We need the anticlockwise propeller (seen from above) for a small toy quadcopter. It lifts 0.042 N at about 36,000 rpm and twice that at 51,000 rpm, where the motor gives 0.34 mN m.

Take the top of the motor's cap as zero. A plain 0.8 mm steel shaft stands 3.6 mm out of it. The propeller is pushed on by hand, must not slip, and must come off again without a tool. The next rotor, of the same size, turns 33 mm away axis to axis, and guard bars cross 10.6 mm above the cap.

A clockwise propeller is packed in the same bag. The arms for this one carry two small raised dots, so it has to be recognisable as their partner. 200,000 a year.

At 51,000 rpm a 30 mm rotor has a tip speed of 80 m/s. For an even blade that means ½ρv² = 3.6 MPa at the root, which is little for PA6. I choose PA6 because it is stiff and fills a fine tip. Injection moulding with a twisted parting line forms both blades.

A diameter of 30 mm leaves 3 mm to the next rotor. The blades twist from 27° at the root to 14° at the tip, because the tip moves faster through the same downward flow. They are widest, 4.9 mm, at about two thirds of the radius, and thin from 0.8 to 0.22 mm.

The hub is 3.2 mm across and starts 0.4 mm above the cap. Its bore is 3.2 mm deep, with three flats on a 0.7 mm circle that the shaft crushes. They must hold 0.34 mN m / 0.4 mm = 0.85 N at the shaft's surface.

Two pips on each blade match the arm's dots.

The part in CadQuery (millimetres):

```python
"""Propeller B. Turns anticlockwise from above.

z = 0 is the plane of the blades, 2.9 mm above the top of the motor's cap.
MOTOR_Z, ROTOR_Z, HUB_BOTTOM and HUB_TOP are heights above the ground the toy stands on; there the cap's top is at 24.
"""

import cadquery as cq

PIP_D = 0.9
PIP_PITCH = 1.2
BLADE_PIP_AT = 3.2
MOTOR_L = 13
MOTOR_Z = 9.9
SHAFT_OUT = 4.7
ROTOR_D, ROTOR_Z = 30, 26.9
HUB_D, HUB_BOTTOM, HUB_TOP = 3.2, 24.4, 29.8
HUB_BORE, HUB_FLATS = 0.9, 0.7  # three flats in the bore are crushed by the 0.8 mm shaft
BLADE = (  # radius, chord, thickness, angle; it thins to a fine tip
    (1.0, 2.3, 0.8, 27), (3.5, 3.5, 0.72, 24), (6.5, 4.8, 0.66, 20), (9.5, 4.9, 0.6, 17),
    (12, 4.0, 0.54, 16), (13.6, 2.9, 0.44, 15), (14.6, 1.7, 0.32, 14), (ROTOR_D / 2, 0.5, 0.22, 14),
)
AEROFOIL = ((0.47, 0.38, 0.25), (0.38, 0.6, 0.32), (0.15, 0.7, 0.3), (-0.2, 0.64, 0.3), (-0.42, 0.42, 0.26))


def even_spline(points):
    """A curve that takes one step from point to point, so that a loft pairs the points of its sections."""
    return cq.Edge.makeSpline([cq.Vector(*point) for point in points], parameters=list(range(len(points))))


def pips(count, height):
    """A row of small cones along x; they pair a propeller with its motor."""
    cone = cq.Solid.makeCone(PIP_D / 2, PIP_D / 3, height)
    return (
        cq.Workplane("XY")
        .pushPoints([(k * PIP_PITCH, 0) for k in range(count)])
        .eachpoint(lambda loc: cone.moved(loc), useLocalCoordinates=True)
    )


def blade_section(radius, chord, thickness, angle):
    """An aerofoil with a round nose and a thin tail; the leading edge is the higher one."""
    back = [(place * chord, high * thickness) for place, high, _ in AEROFOIL]
    face = [(place * chord, -low * thickness) for place, _, low in reversed(AEROFOIL)]
    sides = ([*back, (-chord / 2, 0), face[0]], [*face, (chord / 2, 0), back[0]])
    plane = cq.Plane.YZ((radius, 0, 0)).rotated((0, 0, angle))
    return cq.Wire.assembleEdges([even_spline(side) for side in sides]).moved(cq.Location(plane))


def rotor_body(pip_count):
    """Hub and blades for the anticlockwise sense; the blades lie along x at z = 0."""
    low, top, floor = HUB_BOTTOM - ROTOR_Z, HUB_TOP - ROTOR_Z, MOTOR_Z + MOTOR_L + SHAFT_OUT - ROTOR_Z
    blade = cq.Workplane(obj=cq.Solid.makeLoft([blade_section(*row) for row in BLADE])).union(
        pips(pip_count, 0.6).translate((BLADE_PIP_AT, 0, 0.1))
    )
    level = cq.Workplane("XY", origin=(0, 0, low))
    bore = (
        level.circle(HUB_BORE / 2)
        .extrude(floor - low)
        .intersect(level.polygon(3, 2 * HUB_FLATS).extrude(floor - low))
    )
    mouth = cq.Solid.makeCone(HUB_FLATS / 2 + 0.3, HUB_FLATS / 2 - 0.05, 0.35, pnt=cq.Vector(0, 0, low))
    hub = (
        cq.Workplane("XZ")
        .moveTo(0, low)
        .lineTo(HUB_D / 2, low)
        .lineTo(HUB_D / 2, top - 1.4)
        .tangentArcPoint((HUB_D / 2 - 1.4, top), relative=False)
        .lineTo(0, top)
        .close()
        .revolve(360, (0, 0), (0, 1))
    )
    return (
        hub.union(blade)
        .union(blade.rotate((0, 0, 0), (0, 0, 1), 180))
        .cut(bore.union(cq.Workplane(obj=mouth)))
    )


result = rotor_body(2)
```
